- Closes the back of a curtain robot, steadies its motor carrier and keeps its battery from rattling.
- Datum: x along the track from the middle, y rearward, z up from the underside. Body 107 mm high, with an arch up to z 111 at the wheel; the back may reach y 27.
- Motor carrier: an upright leg 20 mm wide, fixed at z 79.5, round top up to z 109, front face y 16.8, rear edges y 19.9. The curtain's pull pushes it sideways with 10 N at z 99.
- Battery: rear face y 12.2, with foam pads 18 x 10 x 3 mm at z 22 and 60, to be squeezed by about 1 mm.
- Side shells meet it at x ±33; their ears end at y 12.1.
- The front cover meets it at y 0; a lip on that cover, 28 mm wide, reaches 1.5 mm in over this piece's lower wall.
- Four 2.9 x 35 screws, heads 5.5 mm, enter here at x ±22.5, z 13.8 and x ±15.5, z 82.5. They need 9 mm of thread in the front cover, whose bosses start at y -12.1.
- Wheel: 34 mm diameter, axis z 99, rear face y 16.5.
- Yearly need: 60,000.

Everything this piece must hold is reached along one direction, so an ABS moulding opens straight, without slides. The wall is 1.8 mm.

The motor carrier is fixed well below the axle, and the curtain's pull would bend it there. Two jaws, 7 mm high and 20.2 mm apart, catch the leg at axle height. They have about 0.1 mm of play on each side, gussets behind them, and chamfered mouths that lead the leg in as the housing closes.

Screws of 35 mm reach the front cover's thread only if their heads sit deep. Wells about 6 mm wide go down to a 1.5 mm floor that rests on the side shells' ears, so the screws clamp solid material and do not bend the outer wall. Two rectangular frames press the foam pads by 0.9 mm, which takes up the differences between battery packs.

The model, in FreeCAD:

```python
"""Rear housing. Drawn half a turn about Z from the brief's datum: its outside looks to -Y, and it meets the front cover at y = 0."""

import math
import FreeCAD as App
import Part
from FreeCAD import Vector

HEIGHT = 107
WIDTH = 80
DEPTH = 47  # the back mirrors the front
CORNER_LOW = 22
CORNER_TOP = 19
BULGE = 55  # radius on which the rim is crowned from front to back
LOBE_Y = 21.2  # half depth of a side shell
LOBE_EDGE = 4
WALL = 1.8
RIB = 1.1
DRAFT = 0.6  # degrees
SLOPE = math.tan(math.radians(DRAFT))
PLAY = 0.2  # between moulded pieces that slide
PANEL_X = 33  # half width
PANEL_LOW = 16  # where its sides turn into the 45 degree corners
PANEL_TOP = 92.5
PANEL_R_LOW = 15
PANEL_R_TOP = 9
PANEL_EDGE = 2.6
ROLL_LOW, ROLL_TOP = 7, 9.5  # where it rolls over into underside and top
SKIRT = 1  # how far a cover reaches in past the side shell's wall
ARCH_W, ARCH_R, ARCH_SHOULDER = 37, 26, 7
ARCH_TOP = 111
ARCH_Y = 22
ARCH_EDGE = 2.8
ARCH_BLEND = 2.5
AXLE_Z = 99
WHEEL_D = 34
TYRE_W = 32
HUB_L = TYRE_W + 1  # it stands out at both ends and takes the thrust
END_PLAY = 0.3
WELL_R = WHEEL_D / 2 + 0.8
WELL_Y = HUB_L / 2 + 0.5
WELL_MOUTH = 16.4  # half length of the opening in the top
WELL_WALL, WELL_LOW = 1.4, 94
LEG_Y = HUB_L / 2 + END_PLAY
LEG_W = 20
LEG_RIB = 1.3
LOCATE = 0.05  # play of the leg on each side at the jaws' root; their draft adds to it
JAW_Y, JAW_H = LEG_Y + 0.5, 7  # the rear housing's jaws, which hold the leg sideways at the height of the axle
CHANNEL_Y = 10.5  # half width of the channel inside a side shell, at the skin
CHANNEL_WALL = 1.8
HORN_X = 19.5
CASE_SCREWS = [(-22.5, 13.8), (22.5, 13.8), (-15.5, 82.5), (15.5, 82.5)]
FRAME_Y = -6.7  # rear face of the inner frame's plate, in front of the battery; y as in the brief
CELL_D = 18.6
PACK_Y = FRAME_Y + 0.3 + CELL_D / 2
SADDLES = (22, 60)
PAD_W = 18
PAD_H = 10
PAD_T = 3
PAD_SQUEEZE = 0.9
CASE_SCREW = dict(d=2.9, length=35, head=5.5, high=2.4, pilot=2.3, clear=3.2)
SCREW_FLOOR = 1.5


def reach(center, toward, radius):
    """The point at this radius from center, in the direction of another point."""
    return center + (toward - center).normalize() * radius


def arc(center, start, end):
    """An arc of less than half a turn about center."""
    middle = reach(center, (start + end) * 0.5, (start - center).Length)
    return Part.Arc(start, middle, end)


def wire(*curves):
    return Part.Wire([curve.toShape() for curve in curves])


def rounded(y, corners):
    """A closed outline at y, its corners given as x, z and radius."""
    points = [Vector(x, y, z) for x, z, radius in corners]
    count = len(points)
    arcs, ends = [], []
    for i, point in enumerate(points):
        radius = corners[i][2]
        back = (points[i - 1] - point).normalize()
        ahead = (points[(i + 1) % count] - point).normalize()
        half = back.getAngle(ahead) / 2
        run = radius / math.tan(half)
        start, end = point + back * run, point + ahead * run
        ends.append((start, end))
        if radius:
            center = point + (back + ahead).normalize() * (radius / math.sin(half))
            arcs.append(arc(center, start, end))
        else:
            arcs.append(None)
    curves = []
    for i in range(count):
        if arcs[i]:
            curves.append(arcs[i])
        curves.append(Part.LineSegment(ends[i][1], ends[(i + 1) % count][0]))
    return wire(*curves)


def rectangle(x, z, width, height, radius=0):
    """A rectangle about x and z, as an outline for drafted()."""
    def outline(y, grow):
        a, b = width / 2 + grow, height / 2 + grow
        r = radius + grow if radius else 0
        return rounded(y, [(x - a, z - b, r), (x + a, z - b, r), (x + a, z + b, r), (x - a, z + b, r)])
    return outline


def drafted(outline, start, end, slope=-SLOPE):
    """The solid from y = start to y = end; outline(y, grow) gives its section."""
    return Part.makeLoft([outline(start, 0), outline(end, slope * abs(end - start))], True, True)


def channel_out(x):
    """Half width over the walls of a side shell's channel at x, where its ears end."""
    return CHANNEL_Y + CHANNEL_WALL - (x + WIDTH / 2) * SLOPE


def lobe_section(inset, to_x):
    middle = Vector(BULGE - WIDTH / 2, 0, 0)
    y = LOBE_Y - LOBE_EDGE
    x = middle.x - math.sqrt((BULGE - LOBE_EDGE) ** 2 - y**2)
    near, far = Vector(x, -y, 0), Vector(x, y, 0)
    side = LOBE_Y - inset
    a, b = Vector(x, -side, 0), reach(middle, near, BULGE - inset)
    c, d = reach(middle, far, BULGE - inset), Vector(x, side, 0)
    e, f = Vector(to_x, side, 0), Vector(to_x, -side, 0)
    return Part.Face(wire(
        arc(near, a, b),
        arc(middle, b, c),
        arc(far, c, d),
        Part.LineSegment(d, e),
        Part.LineSegment(e, f),
        Part.LineSegment(f, a),
    ))


def lobe(inset=0.0):
    """The left half of the crowned body, so far under its surface."""
    half = lobe_section(inset, 0).translated(Vector(0, 0, CORNER_LOW))
    half = half.extrude(Vector(0, 0, HEIGHT - CORNER_LOW - CORNER_TOP))
    pieces = []
    for radius, z, way in ((CORNER_LOW, CORNER_LOW, -1), (CORNER_TOP, HEIGHT - CORNER_TOP, 1)):
        x = radius - WIDTH / 2
        corner, axis = Vector(x, 0, z), Vector(0, way, 0)
        section = lobe_section(inset, x).translated(Vector(0, 0, z))
        pieces.append(section.revolve(corner, axis, 90))
        pieces.append(section.rotated(corner, axis, 90).extrude(Vector(-x, 0, 0)))
    return half.multiFuse(pieces).removeSplitter()


def panel_outline(y, grow):
    """Outline of the raised panel, grown from its nominal size."""
    run = CORNER_LOW
    turn = grow * math.tan(math.radians(22.5))
    right = [
        (PANEL_X - run + turn, PANEL_LOW - run - grow, 0),
        (PANEL_X + grow, PANEL_LOW - turn, PANEL_R_LOW + grow),
        (PANEL_X + grow, PANEL_TOP + turn, PANEL_R_TOP + grow),
        (PANEL_X - run + turn, PANEL_TOP + run + grow, 0),
    ]
    return rounded(y, right + [(-x, z, r) for x, z, r in reversed(right)])


def arch_outline(y, grow):
    """Outline of the arch over the wheel, grown from its nominal size."""
    middle = Vector(0, y, ARCH_TOP - ARCH_R)
    x = ARCH_W / 2 - ARCH_SHOULDER
    z = middle.z + math.sqrt((ARCH_R - ARCH_SHOULDER) ** 2 - x**2)
    right, left = Vector(x, y, z), Vector(-x, y, z)
    side = ARCH_W / 2 + grow
    a, b = Vector(side, y, middle.z), Vector(side, y, z)
    c, d = reach(middle, right, ARCH_R + grow), reach(middle, left, ARCH_R + grow)
    e, f = Vector(-side, y, z), Vector(-side, y, middle.z)
    return wire(
        Part.LineSegment(a, b),
        arc(right, b, c),
        arc(middle, c, d),
        arc(left, d, e),
        Part.LineSegment(e, f),
        Part.LineSegment(f, a),
    )


def touches(edge, shape):
    """Whether the middle of an edge lies on a shape."""
    middle = edge.valueAt(sum(edge.ParameterRange) / 2)
    return Part.Vertex(middle).distToShape(shape)[0] < 0.01


def cover_body(inset=0.0):
    """A cover as one solid, so far under its surface: the panel, rolled over at top and bottom, and the arch."""
    face, crown = DEPTH / 2 - inset, BULGE - inset

    grow = WELL_Y * SLOPE - inset
    front = inset - ARCH_Y
    arch = drafted(lambda y, more: arch_outline(y, grow + more), 0, front)
    rim = [e for e in arch.Edges
           if abs(e.CenterOfMass.y - front) < 0.01 and e.CenterOfMass.z > ARCH_TOP - ARCH_R + 1]
    arch = arch.makeFillet(ARCH_EDGE - inset, rim)

    x = -WIDTH / 2
    under, over = Vector(x, 0, BULGE), Vector(x, 0, HEIGHT - BULGE)
    y = ROLL_LOW - DEPTH / 2
    low = Vector(x, y, under.z - math.sqrt((BULGE - ROLL_LOW) ** 2 - y**2))
    y = ROLL_TOP - DEPTH / 2
    top = Vector(x, y, over.z + math.sqrt((BULGE - ROLL_TOP) ** 2 - y**2))
    a, b, c = Vector(x, 0, inset), reach(under, low, crown), Vector(x, -face, low.z)
    d, e, f = Vector(x, -face, top.z), reach(over, top, crown), Vector(x, 0, HEIGHT - inset)
    profile = wire(
        arc(under, a, b),
        arc(low, b, c),
        Part.LineSegment(c, d),
        arc(top, d, e),
        arc(over, e, f),
        Part.LineSegment(f, a),
    )
    panel = Part.Face(profile).extrude(Vector(WIDTH, 0, 0))
    wide = LOBE_Y * SLOPE - inset
    panel = panel.common(drafted(lambda y, more: panel_outline(y, wide + more), 0, -DEPTH / 2 - 1))
    sides = [e for e in panel.Edges
             if abs(e.CenterOfMass.y + face) < 0.01 and e.BoundBox.XLength < 0.01]
    panel = panel.makeFillet(PANEL_EDGE - inset, sides)

    cover = panel.fuse(arch).removeSplitter()
    if not inset:
        seam = [e for e in cover.Edges
                if e.CenterOfMass.y < -0.1 and touches(e, panel) and touches(e, arch)]
        cover = cover.makeFillet(ARCH_BLEND, seam)
    return cover


def mouth_outline(y, grow):
    """Outline of the room for the wheel, open to the top."""
    radius = WELL_R + WELL_Y * SLOPE + grow
    x = WELL_MOUTH + grow
    z = AXLE_Z + math.sqrt(radius**2 - x**2)
    top = AXLE_Z + WHEEL_D + grow
    a, b = Vector(x, y, z), Vector(-x, y, z)
    c, d = Vector(-x, y, top), Vector(x, y, top)
    return wire(
        Part.Arc(a, Vector(0, y, AXLE_Z - radius), b),
        Part.LineSegment(b, c),
        Part.LineSegment(c, d),
        Part.LineSegment(d, a),
    )


def cover_openings():
    """What the wheel and the two side shells take away from a cover."""
    room = [drafted(mouth_outline, 0, -WELL_Y)]
    for way in (-1, 1):
        horn = rectangle(way * (HORN_X - PLAY + WIDTH / 4), AXLE_Z, WIDTH / 2, WHEEL_D)
        room.append(drafted(horn, 0, -channel_out(-HORN_X) - PLAY))
    return room


def well_outline(y, grow):
    """Outline of the wall around the wheel."""
    outer = WELL_R + WELL_WALL + DEPTH / 2 * SLOPE + grow
    inner = WELL_R - 2 * PLAY - grow
    z = WELL_LOW - grow
    x_out = math.sqrt(outer**2 - (AXLE_Z - z) ** 2)
    x_in = math.sqrt(inner**2 - (AXLE_Z - z) ** 2)
    a, b = Vector(x_out, y, z), Vector(-x_out, y, z)
    c, d = Vector(-x_in, y, z), Vector(x_in, y, z)
    return wire(
        Part.Arc(a, Vector(0, y, AXLE_Z + outer), b),
        Part.LineSegment(b, c),
        Part.Arc(c, Vector(0, y, AXLE_Z + inner), d),
        Part.LineSegment(d, a),
    )


def cover_shell(core):
    """What front cover and rear housing have in common."""
    well = drafted(well_outline, -DEPTH / 2, 0).common(core)
    shell = cover_body().cut(cover_body(WALL))
    left = lobe(WALL + SKIRT)
    shell = shell.cut(left)
    shell = shell.cut(left.rotated(Vector(0, 0, 0), Vector(0, 0, 1), 180))
    shell = shell.fuse(well).removeSplitter()
    for opening in cover_openings():
        shell = shell.cut(opening)
    return shell


def screw_wells():
    """The counterbores of the case screws."""
    wells = []
    for x, z in CASE_SCREWS:
        seat = channel_out(-abs(x)) + SCREW_FLOOR
        radius = CASE_SCREW["head"] / 2 + 0.35
        deep = DEPTH / 2 + 1 - seat
        wells.append(Part.makeCone(radius, radius - deep * SLOPE, deep,
                                   Vector(x, -DEPTH / 2 - 1, z), Vector(0, 1, 0)))
    return wells


def jaw_outline(y, grow):
    """Outline of the right jaw with its two gussets."""
    x = LEG_W / 2 + LOCATE
    near, back = x - grow, x + LEG_RIB + grow
    far = x + WELL_R - LEG_W / 2 + grow
    high, gap = JAW_H / 2 + grow, JAW_H / 2 - RIB - grow
    points = [(near, -high), (far, -high), (far, -gap), (back, -gap),
              (back, gap), (far, gap), (far, high), (near, high), (near, -high)]
    return Part.makePolygon([Vector(px, y, AXLE_Z + pz) for px, pz in points])


root = WALL / 2 - DEPTH / 2
core = cover_body(WALL / 2)
fittings = []
for x, z in CASE_SCREWS:
    radius = CASE_SCREW["head"] / 2 + 1.55
    high = -channel_out(-abs(x)) - root
    fittings.append(Part.makeCone(radius, radius - high * SLOPE, high, Vector(x, root, z), Vector(0, 1, 0)))
for z in SADDLES:  # frames that press on the battery's pads
    end = -(PACK_Y + CELL_D / 2 + PAD_T - PAD_SQUEEZE)
    outer = drafted(rectangle(0, z, PAD_W - 2, PAD_H - 2, 2), root, end)
    inner = drafted(rectangle(0, z, PAD_W - 2 - 2 * RIB, PAD_H - 2 - 2 * RIB, 2 - RIB), root, end, SLOPE)
    fittings.append(outer.cut(inner))
# jaws for the motor cradle, each with two gussets
jaw = drafted(jaw_outline, root, -JAW_Y)
lead = [e for e in jaw.Edges
        if abs(e.CenterOfMass.y + JAW_Y) < 0.01 and e.CenterOfMass.x < LEG_W / 2 + LEG_RIB / 2]
jaw = jaw.makeChamfer(0.5, lead)
fittings += [jaw, jaw.mirror(Vector(0, 0, 0), Vector(1, 0, 0))]
fittings = [fitting.common(core) for fitting in fittings]

housing = cover_shell(core).multiFuse(fittings).removeSplitter()
for well in screw_wells():
    housing = housing.cut(well)
for x, z in CASE_SCREWS:
    housing = housing.cut(Part.makeCylinder(CASE_SCREW["clear"] / 2, DEPTH / 2, Vector(x, 0, z), Vector(0, -1, 0)))

result = housing.removeSplitter()
Part.show(result)
```
